The forearm of a body-powered arm joins a locking elbow to a wrist and carries 25 N m when locked; 100 are made a year, in skin colour. From the elbow's centre, with x along the forearm, y outward and z up, two steel plates 3.42 mm thick have their outer faces at y = ±26.8 and taper from 18 mm high at the axle to 10 mm at x = 42; the wrist has a spigot 40 mm across and 14 mm long behind its 48 mm shoulder at x = 225, with three radial M3 threads at x = 218, at 120, 205 and 290 degrees from y towards z. Screws with 11.8 mm heads hold the plates to the axle, and are driven in through the forearm's sides once it is on. The elbow's ball has a radius of 27.5 mm, and as the joint bends from 5 to 135 degrees the upper arm, 73 mm across at 77 mm from the axle, folds against the forearm. A cord's 6 mm stud stands in the inner plate at x = 42, z = 3, and a second cord's housing is anchored on the outer side at x = 24 and guided at x = 39, and the cord itself is guided at x = 218.

The arm is a light tube with many local seats, so it is printed upright in PA12 and painted. Pads, bosses and pockets then cost nothing extra.

The wall is 2.6 mm. Where the tube is closed, about 60 mm across, 25 N m gives 25,000 / (π × 29² × 2.6) = 3.6 MPa. Handling and the fittings set the wall there, not bending. Just ahead of the plates, at x = 50, the tube is a trough, open above z = 23. Its second moment of area is about 91,000 mm⁴ and its edges lie 30 mm from the neutral axis, so 25 N m gives 25,000 × 30 / 91,000 = 8.2 MPa. That is the highest bending stress in the wall, and about a fifth of the 40 MPa or so that PA12 bears across its layers.

The elbow's torque enters through the plates. Each lies in a pocket 2.9 mm deep with a rim 2.8 mm wide, with 0.2 mm round it for glue. Above the plate's waist the gap grows to 2.5 mm, since the tip slides through there, and the hollow for the upper arm pares down the rim between about x = 18 and 36. The plate bears on the rim at its hub and its tip. The pockets are open to the rear, so the forearm slides on after the axle has lined up the plates.

The upper side is cut away in a curve, and hollowed where the upper arm lies at full bend. The mouth clears the ball by 0.6 mm.

At the wrist a 40.4 mm bore takes the spigot, with three radial screws beside the glue. Holes take brass inserts for the cord guides. A low raised pad lies next to the wrist.

CAD program (CadQuery, mm):

```python
"""Cable forearm."""

import math
import cadquery as cq

GAP = 0.3  # beside a sintered face that something passes
BOND = 0.4  # a sintered seat over the ring that it takes
INSERT = (5, 4, 4)
FAR = 400  # longer than any piece
ELBOW_RANGE = (5, 135)
BALL_R, BALL_FLAT, TURNTABLE_D, TURNTABLE_Z = 27.5, 23, 57, 33
FOREARM_LENGTH, FOREARM_WALL, WRIST_D, WRIST_RIM = 232, 2.6, 48, 7
FOREARM = [(-20, -27, 27, -19, 25, 2.3), (-8, -30.5, 30.5, -27, 33, 2.2), (8, -32, 32, -29, 37, 2.1), (45, -33, 33, -29, 39, 2),
           (95, -31, 31, -28, 33, 2), (150, -25, 25, -22, 27, 2), (190, -23.5, 23.5, -22, 25, 2), (225, -24, 24, -24, 24, 2)]
SEAM_WIDTH = 0.7
CAP_FLAT_TOP = 24
AXLE_HALF = 26.8
STRAP_PAD_Y = 24
STRAP_PAD_RIM = 3
AXLE_SCREW_HEAD = 11.8
SADDLE = [((0, 0), 9), ((29, 0), 6), ((42, 3), 5)]  # centres and radii; the top of the elbow's ball passes its waist at full flexion, and the lift cord's stud stands in its tip
SHOULDER_D = 6
LIFT_STUD = (10, 4)
LIFT_EYE = (10, 1.6, 16)
FOREARM_TRIM = [(16, -36), (6, -22), (-9, -10), (-13, 5), (-3, 15), (18, 19), (45, 28), (72, 33), (96, 40)]  # x, z
WRIST_SPIGOT, WRIST_SCREWS, WRIST_SEAT, WRIST_LATCH = (40, 14), (120, 205, 290), 22.6, (7, 1.2, 90)
GUIDE_D = 7.5
GUIDE_STUD = (4, 4.2)
FOREARM_GUIDES = [(39, 8), (218, 72)]
FOREARM_RETAINER = (24, 12)
RETAINER_FOOT, RETAINER_GRIP, TEE_NUT = (12, 1), 3.4, (5.5, 3.2, 11, 0.8)  # the nut's barrel and flange, each across and long
GUIDE_SEAT = 0.6
WRIST_LATCH_FROM = -52
FOLD_ROOM = [(0, 20), (56, 20), (60, 34), (73, 77), (83, 120), (0, 120)]  # diameter, distance from the axle

ALONG_X = cq.Location(cq.Plane.named("YZ"))  # lays a body that is lofted or turned along z along x
SIDE = cq.Location(cq.Plane.named("XZ"))  # lays a flat piece in a side view, its thickness along -y


def polar(radius, angle, about=(0, 0)):
    return about[0] + radius * math.cos(math.radians(angle)), about[1] + radius * math.sin(math.radians(angle))


def bearing_of(a, b):
    return math.degrees(math.atan2(b[1] - a[1], b[0] - a[0]))


def between(rows, keys, key):
    """The row at key, on a smooth curve through the rows that never overshoots them."""
    rates = [[(v - u) / (t - s) for u, v in zip(a, b)] for a, b, s, t in zip(rows, rows[1:], keys, keys[1:])]
    slopes = [rates[0], *([2 * p * q / (p + q) if p * q > 0 else 0 for p, q in zip(a, b)] for a, b in zip(rates, rates[1:])), rates[-1]]
    k = max([0] + [i for i in range(len(rows) - 1) if keys[i] <= key])
    h = keys[k + 1] - keys[k]
    t = (key - keys[k]) / h
    return [(1 + 2 * t) * (1 - t) ** 2 * a + t * (1 - t) ** 2 * h * p + t * t * (3 - 2 * t) * b + t * t * (t - 1) * h * q
            for a, b, p, q in zip(rows[k], rows[k + 1], slopes[k], slopes[k + 1])]


def rim_point(row, angle):
    z, x0, x1, y0, y1, fullness = row
    c, s = polar(1, angle)
    r = (abs(c) ** fullness + abs(s) ** fullness) ** (-1 / fullness)
    return cq.Vector((x0 + x1 + (x1 - x0) * r * c) / 2, (y0 + y1 + (y1 - y0) * r * s) / 2, z)


def outline(row, count, seam=90):
    points = [rim_point(row, seam + 360 * k / count) for k in range(count)]
    return cq.Wire.assembleEdges([cq.Edge.makeSpline(points, periodic=True, parameters=list(range(count + 1)))])


def row_at(rows, z, wall=0):
    """The section at height z, a wall's thickness under the surface."""
    keys = [r[0] for r in rows]
    here, above = between(rows, keys, z), between(rows, keys, z + 0.1)
    return (z, *(here[i] + wall * math.hypot(1, (above[i] - here[i]) / 0.1) * (1 if i % 2 else -1) for i in range(1, 5)), here[5])


def skin(rows, wall=0, span=None, count=24, steps=16, seam=90):
    """A smooth solid through the rows, laid along x; with a wall, the room inside it."""
    z0, z1 = span or (rows[0][0], rows[-1][0])
    sections = [outline(row_at(rows, z0 + (z1 - z0) * k / steps, wall), count, seam) for k in range(steps + 1)]
    return cq.Workplane(obj=cq.Solid.makeLoft(sections).moved(ALONG_X))


def on_skin(rows, z, angle):
    """The place on that surface at a height and an angle: z points out of it, y along the rows."""
    point = rim_point(row_at(rows, z), angle)
    across = rim_point(row_at(rows, z), angle + 1) - rim_point(row_at(rows, z), angle - 1)
    along = rim_point(row_at(rows, z + 1), angle) - rim_point(row_at(rows, z - 1), angle)
    return ALONG_X * cq.Location(cq.Plane(point, across, across.cross(along)))


def lobes(*eyes):
    """A lever's outline: circles (centre, radius), each joined to the next by its tangents."""
    lever = cq.Sketch()
    for (a, ra), (b, rb) in zip(eyes, eyes[1:]):
        way, spread = bearing_of(a, b), math.degrees(math.acos((ra - rb) / math.dist(a, b)))
        link = (
            cq.Workplane("XY")
            .moveTo(*polar(ra, way + spread, a))
            .threePointArc(polar(ra, way + 180, a), polar(ra, way - spread, a))
            .lineTo(*polar(rb, way - spread, b))
            .threePointArc(polar(rb, way, b), polar(rb, way + spread, b))
            .close()
        )
        lever = lever.face(link.val())
    return lever.clean()


def rod(place, d, start, end):
    """A cylinder along the z of a place."""
    return cq.Workplane(cq.Plane(place * cq.Location((0, 0, start)))).circle(d / 2).extrude(end - start)


def turned(place, *profile):
    """A solid of revolution about the z of a place from corners (diameter, z)."""
    return (
        cq.Workplane(cq.Plane(place * SIDE))
        .polyline([(d / 2, z) for d, z in profile])
        .close()
        .revolve(360, (0, 0, 0), (0, 1, 0))
    )


FOREARM_POSTS = [on_skin(FOREARM, *at) for at in FOREARM_GUIDES]
FOREARM_SEAT = on_skin(FOREARM, *FOREARM_RETAINER) * cq.Location((0, 0, GUIDE_SEAT))
LIFT_SEAT = cq.Location((SADDLE[-1][0][0], -AXLE_HALF, SADDLE[-1][0][1])) * SIDE
WRIST_RADIALS = [cq.Location((0, 0, -WRIST_RIM - WRIST_SPIGOT[1] / 2), (0, 0, 1), angle) * cq.Location((0, 0, 0), (0, 1, 0), 90)
                 for angle in WRIST_SCREWS]
WRIST_FACE = cq.Location((FOREARM_LENGTH, 0, 0)) * ALONG_X


def retainer_hole(seat):
    """Through the wall under a retainer, and sunk on the inside for its nut's flange"""
    barrel, flange = TEE_NUT[0] + 0.1, TEE_NUT[2] + 2 * GAP
    return turned(seat, (0, 1), (barrel, 1), (barrel, -RETAINER_GRIP), (flange, -RETAINER_GRIP), (flange, -11), (0, -11))


def elbow_ball(wall):
    top = TURNTABLE_Z - GAP + wall
    radius = BALL_R - wall
    half = [(BALL_FLAT - wall, -BALL_R), (BALL_FLAT - wall, CAP_FLAT_TOP), (TURNTABLE_D / 2 + 1 - wall, top)]
    flats = (
        cq.Workplane("YZ")
        .polyline([(0, -FAR), *half, *((-y, z) for y, z in half[::-1])])
        .close()
        .extrude(FAR, both=True)
    )
    return (
        cq.Workplane("XZ")
        .moveTo(0, -radius)
        .threePointArc(polar(radius, -45), (radius, 0))
        .lineTo(TURNTABLE_D / 2 - GAP - wall, top)
        .lineTo(0, top)
        .close()
        .revolve(360, (0, 0, 0), (0, 1, 0))
        .intersect(flats)
    )


def saddle_bed(grow):
    """The outline of a saddle plate's pocket or of the pad round it, open to the rear: the forearm slides on to the plates once the axle has lined them up."""
    hub, waist, tip = ((at, radius + grow) for at, radius in SADDLE)
    return lobes(((-BALL_R, 0), hub[1]), hub, waist, tip, hub)


def wrist_pad(grow, depth):
    """The raised pad by the wrist, or grown, the seam round it; the wrist holds by friction, and the pad works no catch"""
    more = math.degrees(grow / (WRIST_D / 2))
    length = WRIST_LATCH[0] + 2 * grow
    return (
        cq.Workplane("XY")
        .moveTo(FOREARM[-1][0] - 0.5 + grow - length, WRIST_D / 2 - depth)
        .rect(length, depth + WRIST_LATCH[1], centered=False)
        .revolve(WRIST_LATCH[2] + 2 * more, (0, 0, 0), (1, 0, 0))
        .rotate((0, 0, 0), (1, 0, 0), WRIST_LATCH_FROM - more)
    )


end, seat = FOREARM[-1][0], FOREARM[-1][0] - WRIST_SPIGOT[1] - 1

# beds of the saddle plates
pads = (
    cq.Workplane("XZ")
    .workplane(offset=STRAP_PAD_Y)
    .placeSketch(saddle_bed(STRAP_PAD_RIM))
    .extrude(BALL_R * 2 - STRAP_PAD_Y)
    .mirror("XZ", union=True)
    .intersect(skin(FOREARM, FOREARM_WALL / 2, steps=24, seam=270))
)

trim = (
    cq.Workplane("XZ")
    .spline(FOREARM_TRIM)
    .lineTo(FOREARM_TRIM[-1][0], FAR)
    .lineTo(-FAR, FAR)
    .lineTo(-FAR, FOREARM_TRIM[0][1])
    .close()
    .extrude(FAR, both=True)
)
saddle_pocket = cq.Workplane("XZ").placeSketch(saddle_bed(BOND / 2)).extrude(AXLE_HALF + 0.1, both=True)

forearm = (
    skin(FOREARM, steps=24, seam=270)
    .cut(wrist_pad(SEAM_WIDTH, 1.1))
    .union(wrist_pad(0, 1.8))
    .cut(skin(FOREARM, FOREARM_WALL, (FOREARM[0][0] - 1, seat), steps=24, seam=270))
    .cut(rod(ALONG_X, WRIST_SPIGOT[0] + BOND, seat - 1, end))
    .union(pads)
    .union(rod(LIFT_SEAT, LIFT_EYE[0] + 1, 1, LIFT_STUD[0] - LIFT_EYE[1] - GAP))
    .cut(rod(LIFT_SEAT, SHOULDER_D + 0.1, 0, LIFT_STUD[0]))
    .cut(trim)
    .cut(turned(cq.Location((0, 0, 0), (0, 1, 0), ELBOW_RANGE[1] - 90), *FOLD_ROOM))  # the upper arm lies here at full flexion
    .cut(elbow_ball(-2 * GAP))
    .cut(saddle_pocket)
    .cut(rod(SIDE, AXLE_SCREW_HEAD + 2 * GAP, -FAR, FAR))
)
for place in FOREARM_POSTS:
    forearm = forearm.union(rod(place, GUIDE_D + 2, GUIDE_SEAT, -GUIDE_STUD[1] + GUIDE_SEAT))
    forearm = forearm.cut(rod(place, INSERT[0], 1, GUIDE_SEAT - INSERT[2] - 1))
forearm = forearm.union(rod(FOREARM_SEAT, RETAINER_FOOT[0] + 1, 0, -2)).cut(retainer_hole(FOREARM_SEAT))
for place in WRIST_RADIALS:
    forearm = forearm.cut(rod(WRIST_FACE * place, 3.4, 0, WRIST_D))
    forearm = forearm.cut(rod(WRIST_FACE * place, 6.2, WRIST_SEAT, WRIST_D))

result = forearm
```
